Where wires pass through a turning robot joint, something on the output flange must hold their grommet, so that the twist stays inside the joint. One part should serve both joint sizes; at five per robot that makes 1500 a year.

Taking the joint axis as centre, both flanges have two M3 threads on a 29 mm circle, opposite each other. The seat lies in a round recess, 42 mm across in the small joint and 50 mm in the large. The small joint's seat also has a 22 mm opening in its middle.

The slit grommet fits a 14 mm hole in 1 mm material. Before it goes in, a plug 11.4 mm across its corners must pass the same hole. The only load is the wires' twist and a light pull. Dry, indoors, and out of sight.

The grommet settles the middle: a 14 mm hole in 1 mm sheet, which also lets the 11.4 mm plug through. Round it lies a 21 mm disc, a band 3.5 mm wide.

That disc would drop into the small joint's 22 mm opening, so two ears, 8 mm wide, carry it out to the screws on the 29 mm circle. With their round ends the part is 37 mm long and fits the smaller recess of 42 mm. The 3.4 mm screw holes leave 2.3 mm of metal at each side.

With a flat outline and no bends, it is laser cut from 304 sheet and tumbled. Tumbling matters here, because wires and plugs are drawn through the hole. Stainless steel needs no coating that could flake off inside the joint.

The part in build123d (millimetres):

```python
"""Cable anchor."""

import math
from collections import namedtuple
from build123d import *

ANCHOR_T, ANCHOR_EYE, ANCHOR_D, ANCHOR_W, ANCHOR_PCD, ANCHOR_ANGLE = 1, 14, 21, 8, 29, 22.5  # the harness's anchor on the output flange
Metric = namedtuple("Metric", "pitch clear sink head key button dome")
METRIC = {2: Metric(0.4, 2.4, 4.2, 3.8, 1.5, 0, 0), 2.5: Metric(0.45, 2.9, 5, 4.5, 2, 4.7, 1.4), 3: Metric(0.5, 3.4, 6, 5.5, 2.5, 5.7, 1.65),
          4: Metric(0.7, 4.5, 7.5, 7, 3, 7.6, 2.2), 5: Metric(0.8, 5.5, 9.5, 8.5, 4, 0, 0), 6: Metric(1, 6.6, 11, 10, 5, 0, 0), 8: Metric(1.25, 9, 14, 13, 6, 0, 0)}


def polar(r, angle, z=0):
    return (r * math.cos(math.radians(angle)), r * math.sin(math.radians(angle)), z)


def circle_of(pcd, count, z, start=0):
    return [polar(pcd / 2, start + 360 * k / count, z) for k in range(count)]


def anchor_screws(z):
    return circle_of(ANCHOR_PCD, 2, z, ANCHOR_ANGLE)


with BuildPart() as part:
    with BuildSketch():
        SlotCenterToCenter(ANCHOR_PCD, ANCHOR_W, rotation=ANCHOR_ANGLE)
        Circle(ANCHOR_D / 2)
        Circle(ANCHOR_EYE / 2, mode=Mode.SUBTRACT)
        with Locations(*anchor_screws(0)):
            Circle(METRIC[3].clear / 2, mode=Mode.SUBTRACT)
    extrude(amount=ANCHOR_T)

result = part.part
```
